In a dancing toy, a crank rocks the body. When a child holds the body still, the drive must start to slip at about 55 mN m and catch again afterwards. This piece is the driven gear, which runs loose on the crank's shaft.

Zero is the tooth-root plane of the clutch half that is fixed to the shaft; minus points away from it.
- Shaft: 2 mm, steel.
- Clutch half: 12 face teeth, 0.7 mm high, between radii of 3.2 and 4.8 mm, sloping alike both ways.
- Driving pinion: 12 teeth, module 0.5, 20 degrees, shift +0.3, from -3.0 to +3.0, on an axis 12.5 mm away.
- Spring: 5.2 mm outside, 0.6 mm wire, 9.6 mm long when free, 3.3 N/mm. Its far end rests at -9.3.
- Reduction in this mesh: a little over 3 to 1.
- 100,000 a year; greased.

Gear and ratchet become one acetal moulding. The centre distance gives 2 × 12.5 / 0.5 = 50 teeth in all, so the gear has 38, which is 3.17 to 1.

The gear is 2 mm thick, and its 12 face teeth are 0.7 high to match the clutch half. That leaves the spring 9.3 - 2.7 = 6.6 mm, so it presses with 3 × 3.3 = 10 N. The flanks rise at about 42 degrees at the mean radius of 4 mm; with friction of 0.2 the ratchet starts to slip near 10 × 4 × 1.35 = 54 mN m.

When it slips, the gear backs off by 0.7 mm. Of its 2 mm, 1.6 then still mesh with the pinion.

A spigot 3.8 mm across and 2.5 long centres the spring. It also lengthens the 2.1 mm bore to 4.5 mm, which steadies a loose gear that is pushed from one side. A recess 0.8 mm deep thins the web between hub and rim.

The model, in CadQuery:

```python
"""Clutch gear. z = 0 is its face toward the spring, at -2.7 from the brief's zero; z points toward the clutch half."""

import math
import cadquery as cq

DRAFT = 1.0
PLAY = 0.2  # on the diameter, between the spigot and the spring
MODULE, PRESSURE_ANGLE, SHIFT, ADDENDUM, BACKLASH = 0.5, 20, 0.3, 0.9, 0.1
WHEEL_TEETH = 38
WHEEL_W = 2
WEB_DEEP = 0.8
GATE_PIP_D = 1.6
CLUTCH_GATE_R = 6.3
SHAFT_D = 2
SHAFT_PLAY = 0.1
RATCHET_TEETH = 12
RATCHET_R = (3.2, 4.8)
RATCHET_H = 0.7
CLUTCH_SPRING = (5.2, 0.6, 4, 9.6)  # outside, wire, active coils, free length


def slope(degrees):
    return math.tan(math.radians(degrees))


def polar(radius, degrees):
    return radius * math.cos(math.radians(degrees)), radius * math.sin(math.radians(degrees))


def turned(points):
    """The profile (radius, height) revolved about z."""
    return cq.Workplane("XZ").polyline(points).close().revolve(360, (0, 0, 0), (0, 1, 0))


def peg(at, d, length, draft):
    """A round peg that points down; with draft it narrows from at onward."""
    return cq.Workplane(obj=cq.Solid.makeCone(d / 2, d / 2 - length * slope(draft), length, cq.Vector(*at), cq.Vector(0, 0, -1)))


def half_tooth(teeth, shift, radius):
    """Half the angle that an involute tooth takes up at this radius."""
    pitch, alpha = MODULE * teeth / 2, math.radians(PRESSURE_ANGLE)
    roll = math.acos(min(pitch * math.cos(alpha) / radius, 1))
    thick = MODULE * (math.pi / 2 + 2 * shift * math.tan(alpha)) - BACKLASH / 2
    return math.degrees(thick / 2 / pitch + math.tan(alpha) - alpha - math.tan(roll) + roll)


def toothed(teeth, width):
    """A spur gear with a tooth on x. Wheels are shifted inward."""
    shift, pitch = -SHIFT, MODULE * teeth / 2
    root, tip = pitch - MODULE * (1.25 - shift), pitch + MODULE * (ADDENDUM + shift)
    foot = pitch * math.cos(math.radians(PRESSURE_ANGLE))
    radii = (root, foot, (2 * foot + tip) / 3, tip)
    profile = cq.Workplane("XY")
    for k in range(teeth):
        rising, falling = [
            [polar(r, 360 * k / teeth + way * half_tooth(teeth, shift, r)) for r in radii]
            for way in (-1, 1)
        ]
        profile = profile.lineTo(*rising[0]) if k else profile.moveTo(*rising[0])
        profile = (
            profile.lineTo(*rising[1])
            .threePointArc(rising[2], rising[3])
            .lineTo(*falling[3])
            .threePointArc(falling[2], falling[1])
            .lineTo(*falling[0])
        )
    return profile.close().extrude(width)


def running_bore(z0, z1, d=SHAFT_D + SHAFT_PLAY):
    """With a lead-in at z0."""
    return turned([(0, z0), (d / 2 + 0.3, z0), (d / 2, z0 + 0.3), (d / 2, z1), (0, z1)])


def web_recess(hub):
    rim_r = MODULE * WHEEL_TEETH / 2 - 2
    return turned([(hub, 0), (rim_r, 0), (rim_r - 0.2, WEB_DEEP), (hub + 0.2, WEB_DEEP)])


def ratchet_tooth(z):
    """A face tooth of a slip clutch, standing on z, on x."""
    inner, outer = [
        [(half, z), (0.13, z + RATCHET_H), (-0.13, z + RATCHET_H), (-half, z)]
        for half in [r * slope(180 / RATCHET_TEETH) - 0.17 for r in RATCHET_R]
    ]
    return (
        cq.Workplane("YZ", origin=(RATCHET_R[0], 0, 0))
        .polyline(inner)
        .close()
        .workplane(offset=RATCHET_R[1] - RATCHET_R[0], origin=(0, 0, 0))
        .polyline(outer)
        .close()
        .loft(ruled=True)
    )


gear = toothed(WHEEL_TEETH, WHEEL_W)
tooth = ratchet_tooth(WHEEL_W)
for k in range(RATCHET_TEETH):
    gear = gear.union(tooth.rotate((0, 0, 0), (0, 0, 1), 360 * k / RATCHET_TEETH))
gear = gear.union(peg((CLUTCH_GATE_R, 0, WHEEL_W + RATCHET_H), GATE_PIP_D, RATCHET_H, -10))
gear = gear.union(peg((0, 0, 0), CLUTCH_SPRING[0] - 2 * CLUTCH_SPRING[1] - PLAY, 2.5, DRAFT))  # centres the spring
gear = gear.cut(web_recess(CLUTCH_SPRING[0] / 2 + 0.4))
gear = gear.cut(running_bore(-2.5, WHEEL_W))

result = gear
```
